A belt drive sits on the side of an aluminium beam, between two guide rails. Please design what carries its reducer.

Datum: the beam's side face, at the pulley's axis. The reducer's output face must stand 46 mm off it. That face is 60 mm square, like the body behind it, and has a 50 mm pilot, 5 mm long, and four M5 threads on a 70 mm circle, set square to the beam. Its 14 mm shaft points at the beam and carries a pulley with 52 mm flanges, whose hub ends 30 mm off the beam. The belt is 15 mm wide, its middle 12 mm off the face, and its strands leave along the beam 25 mm above and below the axis.

The rails' flanks lie 42 mm above and below the axis. The beam's wall is 9 mm thick and can be tapped. Toward the arm you have 34 mm from the axis before the moving plate arrives.

The belt's two strands together pull the shaft toward the arm with up to 1.5 kN. The torque reaches 18 N m and reverses. We build 400 a year.

The reducer has to stand over a running belt, so the piece is a bridge: two legs beside the belt and a web on top. It is milled from 6061-T6 bar in one piece, because a bolted-up bridge could shift under the pull and the reversing torque. It is then anodised.

The tunnel is 60 mm wide, which clears the 52 mm pulley flanges by 4 mm a side and leaves room for the reducer's screw heads inside. The outside is 82 mm, 1 mm short of each rail. That makes each leg 11 mm thick, enough for two long M5 screws down to the beam.

Along the belt it is 64 mm long, so it ends 32 mm from the axis, within the 34 mm limit. The legs are stiffest in that direction, where the 1.5 kN acts. The web is 10 mm thick and bored to 50.03 mm, so the pilot centres the reducer and the screws only clamp. A 0.5 mm chamfer leads the pilot in.

The model, in CadQuery:

```python
"""Kick bridge. Spans the kick belt and carries the reducer."""

import math
import cadquery as cq

CLEAR = {3: 3.4, 4: 4.5, 5: 5.5, 6: 6.6, 8: 9, 10: 11, 12: 13.5}  # ISO 273 medium
PILOT_PLAY, LEAD_IN = 0.03, 0.5  # of a reducer's pilot in its bore; the chamfer at a seat's mouth
REDUCER_PILOT, REDUCER_CIRCLE = 50, 70
BRIDGE_L, BRIDGE_W, BRIDGE_H, BRIDGE_T, BRIDGE_GAP, BRIDGE_BOLTS = 64, 82, 46, 10, 60, (20, 35.5)

bolt_square = REDUCER_CIRCLE * math.cos(math.radians(45))

gap = cq.Workplane("XY").box(BRIDGE_L, BRIDGE_GAP, BRIDGE_H - BRIDGE_T, centered=(True, True, False))

bridge = (
    cq.Workplane("XY")
    .box(BRIDGE_L, BRIDGE_W, BRIDGE_H, centered=(True, True, False))
    .cut(gap)
    .faces(">Z")
    .workplane(origin=(0, 0, BRIDGE_H))
    .hole(REDUCER_PILOT + PILOT_PLAY)
    .faces(">Z")
    .edges("%CIRCLE")
    .chamfer(LEAD_IN)
    .faces(">Z")
    .workplane(origin=(0, 0, BRIDGE_H))
    .rarray(bolt_square, bolt_square, 2, 2)
    .hole(CLEAR[5])
    .faces(">Z")
    .workplane(origin=(0, 0, BRIDGE_H))
    .rarray(2 * BRIDGE_BOLTS[0], 2 * BRIDGE_BOLTS[1], 2, 2)
    .hole(CLEAR[5])
)

result = bridge
```
